A servo motor's encoder reads a glass disc on the rear end of the shaft. Design the piece that carries the disc.

All distances run rearwards from the shaft's shoulder face. Behind it stands a stub, 7.99 mm in diameter and 7 mm long, with an M3 thread in its end. A 1.5 mm pin projects 2 mm from the shoulder at 5.6 mm radius. The disc is 26 mm outside, 14 mm inside and 1 mm thick, and its front face must lie at 10 mm. It is fixed under a microscope, shifted up to 0.1 mm each way until its tracks run true.

From 3 to 5 mm the part turns inside a fixed 15.5 mm hole, and it is fitted from the rear. The reading chip's face is at 12.7 mm, on a board with a 7 mm centre hole. Expect 5,000 rpm and 100 °C; 20,000 a year.

Glass sets the material. Over 80 °C, aluminium would outgrow it by about 14×10⁻⁶ × 80, which is near 80 MPa in a rigidly held disc. Ferritic stainless 430 differs by only about 1.4×10⁻⁶ per °C, or 8 MPa.

The hub is turned, with the 8 mm bore and the disc's seat cut in one chucking so that they run true to each other. The body is 14 mm in diameter, 0.75 mm clear of the fixed hole. Behind the hole it widens to an 18 mm flange, which gives a 2 mm wide ring for the glue. The disc's register is 13.8 mm, so the disc can move the 0.1 mm each way that centring needs.

An M3 screw through the middle pulls the hub onto the shoulder. The bore is 0.3 mm deeper than the stub, so the hub seats there and not on the stub's end. A 1.65 mm hole takes the pin and stops the hub from turning.

The part in OpenSCAD (millimetres):

```openscad
// Encoder hub. The shaft's shoulder face lies at z = -125, and rearwards is toward -z.

$fn = 96;
eps = 0.01;

LEAD_IN = 0.5;
CLEAR_3 = 3.4;  // clearance hole for an M3 screw
STUB_D = 8;  // carries the encoder's hub
STUB_Z = -125;
END_Z = -132;
PIN_R = 5.6;
PIN_DEEP = 3;
PIN_HOLE = 1.65;
HUB_D = 14;
HUB_FLANGE_D = 18;
HUB_FLANGE_T = 1.5;
HUB_BORE_Z = END_Z - 0.3;
HUB_END_Z = -136.3;
DISC_Z = -135;
DISC_PLAY = 0.2;  // the disc is centred by its tracks, under a microscope, while it is glued

function lean(height, angle) = abs(height) * tan(angle);

// Blind hole down from z = start, with the drill's point under it.
module drilled(d, start, depth) {
    rotate_extrude()
        polygon([
            [0, start + eps],
            [d / 2, start + eps],
            [d / 2, start - depth],
            [0, start - depth - lean(d / 2, 31)]
        ]);
}

DISC_SEAT = (HUB_D - DISC_PLAY) / 2;

// Corners [r, z], down the outside and back up the bore.
HUB_OUTSIDE = [
    [HUB_D / 2 - 0.3, STUB_Z],
    [HUB_D / 2, STUB_Z - 0.3],
    [HUB_D / 2, DISC_Z + HUB_FLANGE_T],
    [HUB_FLANGE_D / 2, DISC_Z + HUB_FLANGE_T],
    [HUB_FLANGE_D / 2, DISC_Z],
    [DISC_SEAT, DISC_Z],
    [DISC_SEAT, HUB_END_Z + 0.3],
    [DISC_SEAT - 0.3, HUB_END_Z]
];
HUB_BORE = [
    [CLEAR_3 / 2, HUB_END_Z],
    [CLEAR_3 / 2, HUB_BORE_Z],
    [STUB_D / 2, HUB_BORE_Z],
    [STUB_D / 2, STUB_Z - LEAD_IN],
    [STUB_D / 2 + LEAD_IN, STUB_Z]
];

module hub() {
    difference() {
        rotate_extrude()
            polygon(concat(HUB_OUTSIDE, HUB_BORE));
        translate([0, PIN_R, 0])
            drilled(PIN_HOLE, STUB_Z, PIN_DEEP);
    }
}

hub();
```
